At head height over a moulding machine, a robot's aluminium beam ends in sawn edges and screw heads. It needs a smooth, light end cap.

Datum: the middle of the beam's width, its underside, its end face; u across, v up, w outward.
- Beam: 70 mm wide, 120 mm high.
- Inside sits a steel stay: u = ±25, an upright leg to v = 72 at the end face, and a foot out to w = 21. The foot's underside is at v = 3.4, with M4 threads at u = ±16, w = 14. Screw heads on the leg reach w = 5.
- The cap may stand out at most 60 mm.
- It takes knocks and wiping, in warm air with oil, but no working load.
- It must come off from below.
- 300 a year; tooling must stay simple.

Nothing loads this part, so shape and tooling decide. A hollow dome in ABS with a 3 mm wall takes knocks and needs no paint. At 300 a year a moulding tool pays only if it simply opens and shuts. The cap is therefore pulled straight along the beam, with 1 degree of draft on every side but for one level land inside, and the two screw holes, which lie across that pull, are drilled in a jig.

It is as high as the beam and butts on its end face. The sides stand 1 mm proud, so small errors in the beam's width do not show as a step inward. It reaches out 50 mm and ends in a shallow arc with rounded edges, so a head that meets it finds no corner. A panel raised 1.2 mm on each side breaks up the flat.

The floor passes just under the stay's foot, with 0.02 mm of play, so two M4 screws from below pull it up without cracking the wall. With draft there too, the floor would rise 1 degree toward the nose while the foot is level: the tightened screws would draw the two flat together, and the cap would tip nose down until its top edge stood about 2 mm off the beam. So the floor has a level land inside, 52 mm wide at v = 3.38, from the rim out to w = 21, where the foot ends and the land runs into the rounding toward the nose; the ceiling opposite keeps its draft, so the core still draws.

The part in CadQuery (millimetres):

```python
"""Nose cap. The brief's datum lies at x = -130, y = -955, z = 425; u runs along x, v along z and w along -y."""

import math
import cadquery as cq

CLEAR = {3: 3.4, 4: 4.5, 5: 5.5, 6: 6.6, 8: 9, 10: 11, 12: 14}
CAP_WALL = 3
DRAFT = 1
CAP_GRIP = 3.3
HG20 = dict(series="HG", block="HA", size=20, high=17.5, screw=5, sink=(9.5, 8.5), total=30, wide=44, long=92, holes=(50, 32), deep=6, kg_m=2.21, grams=390)
PEDESTAL_TOP = 286
BEAM_H = 90
BEAM_TOP = PEDESTAL_TOP + BEAM_H
RAIL_BAR_T = 8
RAIL_BAR_SKIM = 1
SHOULDER_H = 3
SEAT_Z = BEAM_TOP + RAIL_BAR_T - RAIL_BAR_SKIM - SHOULDER_H
PLATE_T = 15
PLATE_UNDER = SEAT_Z + HG20["total"]
PLATE_TOP = PLATE_UNDER + PLATE_T
CROSS_X, CROSS_Y, CROSS_H = (-165, -95), (-955, 130), 120
CROSS_TOP, CROSS_WEB_Z = PLATE_TOP + CROSS_H, PLATE_TOP + CROSS_H / 2
NOSE_Y, NOSE_PANEL, NOSE_SCREWS = -1005, (12, 1.2), [(x, -969, PLATE_TOP + 0.2) for x in (-146, -114)]
NOSE_LAND = (-156, -104), (-977, CROSS_Y[0]), PLATE_TOP + CAP_WALL + 0.38  # level under the stay's foot; its end is buried in the rounding, so no step holds the core


def nose_dome(inset, proud):
    """The cap's outline, that far inset, between sides that stand proud of the beam and lean in toward the nose."""
    rim, low, high, brow = CROSS_Y[0], PLATE_TOP + inset, CROSS_TOP - inset, NOSE_Y + 24 + inset / 2
    left, right, slope = CROSS_X[0] - proud, CROSS_X[1] + proud, math.tan(math.radians(DRAFT))
    ends = (brow, low + slope * (rim - brow)), (brow, high - slope * (rim - brow))
    lean = slope * (rim - NOSE_Y)
    sides = (
        cq.Workplane("XY", origin=(0, 0, low))
        .polyline([(left, rim), (right, rim), (right - lean, NOSE_Y - 0.1), (left + lean, NOSE_Y - 0.1)])
        .close()
        .extrude(high - low)
    )
    return (
        cq.Workplane("YZ", origin=(left, 0, 0))
        .moveTo(*ends[0])
        .lineTo(rim, low)
        .lineTo(rim, high)
        .lineTo(*ends[1])
        .threePointArc((NOSE_Y + inset, CROSS_WEB_Z), ends[0])
        .close()
        .extrude(right - left)
        .edges("|X")
        .edges("<Y")
        .fillet(max(12 - inset, 6))
        .intersect(sides)
    )


def nose_cap_skin(wall=0):
    """The cap as a solid, that far inside its outer face; each side has a raised panel."""
    return (
        nose_dome(wall, 1 - wall)
        .faces("<X or >X")
        .edges("not >Y")
        .fillet(5 - wall)
        .union(nose_dome(NOSE_PANEL[0] + wall, 1 + NOSE_PANEL[1] - wall))
    )


def make_nose_cap():
    (left, right), (end, rim), top = NOSE_LAND
    land = (
        cq.Workplane("XY", origin=(left, end, PLATE_TOP + 1))
        .box(right - left, rim - end, top - PLATE_TOP - 1, centered=False)
    )
    screws = cq.Workplane("XY").pushPoints(NOSE_SCREWS).circle(CLEAR[4] / 2).extrude(CAP_GRIP)
    return nose_cap_skin().cut(nose_cap_skin(CAP_WALL)).union(land).cut(screws)


result = make_nose_cap()
```
